You have the back half of the robot's head shell. Measure from the neck axis, with heights over the floor.

It meets the front half in the upright plane through the axis, in a rounded outline 264 mm wide from height 1,302 to 1,494, and continues down as half a round neck to 1,284. A sleeve of 89 mm diameter turns with it inside the neck. The front half has four screw bosses facing back, 42 mm ahead of the axis, at x ±70, height 1,321, and x ±114, height 1,444. A steel bracket has two M3 threads at x ±22, height 1,362, on a face 33 mm behind the axis.

Round ears of 68 mm sit at x ±127, height 1,404, and a round-ended cap of 143 x 56 at 1,485, each half in your part. Screws must be reached with the head closed. It is painted, and bumped now and then. 100 a year for five years.

Five hundred shells of one shape justify a simple mould. Printing would cost more for each, and would need filling before paint. ABS takes paint and knocks well.

Everything is arranged to leave the mould straight back from the seam. The shell only narrows toward its rear, 101 mm behind the axis, and the neck's lower edge has 1.5 degrees of draft. The wall is 3 mm. In the neck it leaves 0.5 mm to the sleeve.

The screws go in from behind, through six tubes moulded with the shell. Four run forward past the seam to the front half's bosses, and two end on the bracket. Each tube is 10 mm outside and 6.4 mm inside at its seat, enough for a 5.5 mm head, and widens by one degree to the rear. A 3 mm floor with a 3.4 mm hole takes the clamping.

Half-round notches seat the ears and the cap, which then cover part of the seam.

The model, in FreeCAD:

```python
"""Head rear. The neck's axis stands at x = 0, y = 14; y runs back, and z is the height over the floor."""

import math
import FreeCAD as App
import Part
from FreeCAD import Vector

# rear half, from crown to seam: y, half width, bottom, top, fullness
HEAD = [(115, 30, 1371, 1412, 2.2), (108, 72, 1346, 1439, 2.5), (92, 103, 1324, 1461, 2.7), (66, 123, 1310, 1481, 2.9),
        (38, 130, 1304, 1491, 3), (14, 132, 1302, 1494, 3.1)]
WALL = 3
BOND = 0.15
NECK_Y = 14
NECK_D = 96
NECK_FOOT = 1284
HEAD_FLOOR = 1304
HEAD_BOSSES, HEAD_BOSS_Y = [(s * x, z) for x, z in ((70, 1321), (114, 1444)) for s in (-1, 1)], -28
HEAD_TAB_Y, HEAD_TAB_BOLTS = 47, [(-22, 1362), (22, 1362)]
EAR_AT = (127, NECK_Y, 1404)
EAR_D = 68
CAP = (143, 56)
CAP_Z = 1485
UP = Vector(0, 0, 1)
BACK = Vector(0, 1, 0)
RIGHT = Vector(1, 0, 0)
SIDES = (-1, 1)
CLEAR = {3: 3.4, 4: 4.5, 5: 5.5, 6: 6.6, 8: 9}  # clearance holes


def sin(degrees):
    return math.sin(math.radians(degrees))


def cos(degrees):
    return math.cos(math.radians(degrees))


def tan(degrees):
    return math.tan(math.radians(degrees))


def lift(places, by):
    return [at + BACK * by for at in places]


def blend(rows, at):
    """The row at this place, on a curve through the rows that never overshoots them."""
    rates = [[(v - u) / (b[0] - a[0]) for u, v in zip(a, b)] for a, b in zip(rows, rows[1:])]
    slopes = [rates[0], *([2 * p * q / (p + q) if p * q > 0 else 0 for p, q in zip(a, b)] for a, b in zip(rates, rates[1:])), rates[-1]]
    if not rows[0][0] < at < rows[-1][0]:
        end = 0 if at <= rows[0][0] else -1
        return [v + s * (at - rows[end][0]) for v, s in zip(rows[end], slopes[end])]
    k = max(i for i, r in enumerate(rows) if r[0] <= at)
    h = rows[k + 1][0] - rows[k][0]
    t = (at - rows[k][0]) / h
    return [(1 + 2 * t) * (1 - t) ** 2 * a + t * (1 - t) ** 2 * h * p + t * t * (3 - 2 * t) * b + t * t * (t - 1) * h * q
            for a, b, p, q in zip(rows[k], rows[k + 1], slopes[k], slopes[k + 1])]


def rim(row, angle, middle=0):
    """The point of a row's outline at an angle from the front; the outline is widest at middle."""
    z, half, front, back, n = row
    r = (abs(sin(angle)) ** n + abs(cos(angle)) ** n) ** (-1 / n)
    return Vector(half * sin(angle) * r, middle + (front - middle if cos(angle) > 0 else middle - back) * cos(angle) * r, z)


def lofted(rings):
    wires = []
    for ring in rings:
        curve = Part.BSplineCurve()
        curve.interpolate(Points=ring, PeriodicFlag=True, Parameters=[float(j) for j in range(len(ring) + 1)])
        wires.append(Part.Wire([curve.toShape()]))
    return Part.makeLoft(wires, True, False, False, 8)


def stations(rows, count):
    """Rows at even steps along the curve through the given ones."""
    run = [(0, *rows[0])]
    for a, b in zip(rows, rows[1:]):
        step = math.hypot(b[0] - a[0], max(abs(v - u) for u, v in zip(a[1:4], b[1:4])))
        run.append((run[-1][0] + step, *b))
    return [blend(run, run[-1][0] * k / (count - 1))[1:] for k in range(count)]


def shrink(value, start, end, wall):
    """Where a value lies when both ends of its span are drawn in by wall."""
    return value + wall * (start + end - 2 * value) / (end - start)


def limb_ring(row, rows, wall):
    """The outline of one station, drawn in by wall where the limb is widest."""
    half, low, high = max(r[1] for r in rows), min(r[2] for r in rows), max(r[3] for r in rows)
    row = 0, shrink(row[1], -half, half, wall), shrink(row[2], low, high, wall), shrink(row[3], low, high, wall), row[4]
    return [rim(row, 15 + 11.25 * j, (row[2] + row[3]) / 2) for j in range(32)]


def cone(at, radius, length, draft):
    """A boss or a hole that starts at a place and widens by its draft towards the back."""
    return Part.makeCone(radius, radius + length * tan(draft), length, at, BACK)


def neck_flare(wall):
    """The rear half of the neck."""
    r, rise = NECK_D / 2 - wall, HEAD_FLOOR + 0.6 * wall
    foot = NECK_FOOT - 10 * wall
    start, middle, end = [Vector(x, NECK_Y, z) for x, z in ((r, rise - 14), (r + 4, rise - 3), (r + 15, rise + 4))]
    flare = Part.Arc(start, middle, end).toShape()
    corners = [Vector(x, NECK_Y, z) for x, z in ((r + 15, rise + 30), (0, rise + 30), (0, foot), (r, foot))]
    outline = Part.makePolygon([end, *corners, start])
    return Part.Face(Part.Wire([flare, *outline.Edges])).revolve(Vector(0, NECK_Y, 0), UP, 180)


def head_half(wall=0):
    """The rear half of head and neck as a solid; with a wall, the room inside it."""
    rings = []
    for row in stations(HEAD, 24):
        y = row[0] - wall * (row[0] - NECK_Y) / abs(HEAD[0][0] - NECK_Y)
        rings.append([Vector(p.x, y, p.y) for p in limb_ring(row, HEAD, wall)])
    return lofted(rings).fuse(neck_flare(wall)).removeSplitter()


HEAD_JOINTS = [Vector(x, HEAD_BOSS_Y, z) for x, z in HEAD_BOSSES]
HEAD_TABS = [Vector(x, HEAD_TAB_Y, z) for x, z in HEAD_TAB_BOLTS]
TUBE_R = 5
WELL_R = 3.2


def head_notches():
    """Ears and cap lie half in each shell."""
    ears = [Part.makeCylinder(EAR_D / 2 + BOND, 60, Vector(s * (EAR_AT[0] - 5), EAR_AT[1], EAR_AT[2]), RIGHT * s) for s in SIDES]
    x, r, z = (CAP[0] - CAP[1]) / 2, CAP[1] / 2 + BOND, CAP_Z - 2
    a, b = Vector(x, NECK_Y - r, z), Vector(x, NECK_Y + r, z)
    c, d = Vector(-x, NECK_Y + r, z), Vector(-x, NECK_Y - r, z)
    outline = Part.Wire([
        Part.Arc(a, Vector(x + r, NECK_Y, z), b).toShape(),
        Part.LineSegment(b, c).toShape(),
        Part.Arc(c, Vector(-x - r, NECK_Y, z), d).toShape(),
        Part.LineSegment(d, a).toShape(),
    ])
    return ears + [Part.Face(outline).extrude(UP * 62)]


def head_shell(room):
    foot = Vector(0, NECK_Y, NECK_FOOT + 0.2)
    below = Part.makeBox(400, 400, 100, foot - Vector(200, 200, 100)).rotated(foot, RIGHT, 1.5)  # with draft
    shell = head_half().cut(room)
    for notch in head_notches():
        shell = shell.cut(notch)
    return shell.cut(below).removeSplitter()


seats = HEAD_JOINTS + HEAD_TABS
shell = head_shell(head_half(WALL))

# screw tubes
front = Part.makeBox(800, NECK_Y - HEAD_BOSS_Y + 1, 1600, Vector(-400, HEAD_BOSS_Y - 1, 0))
reach = head_half(WALL / 2).fuse(front).removeSplitter()
shell = shell.fuse([cone(at, TUBE_R, 140, 1).common(reach) for at in seats]).removeSplitter()

for at in lift(seats, WALL):
    shell = shell.cut(cone(at, WELL_R, 140, 1))
for at in seats:
    shell = shell.cut(Part.makeCylinder(CLEAR[3] / 2, WALL, at, BACK))

result = shell.removeSplitter()
Part.show(result)
```
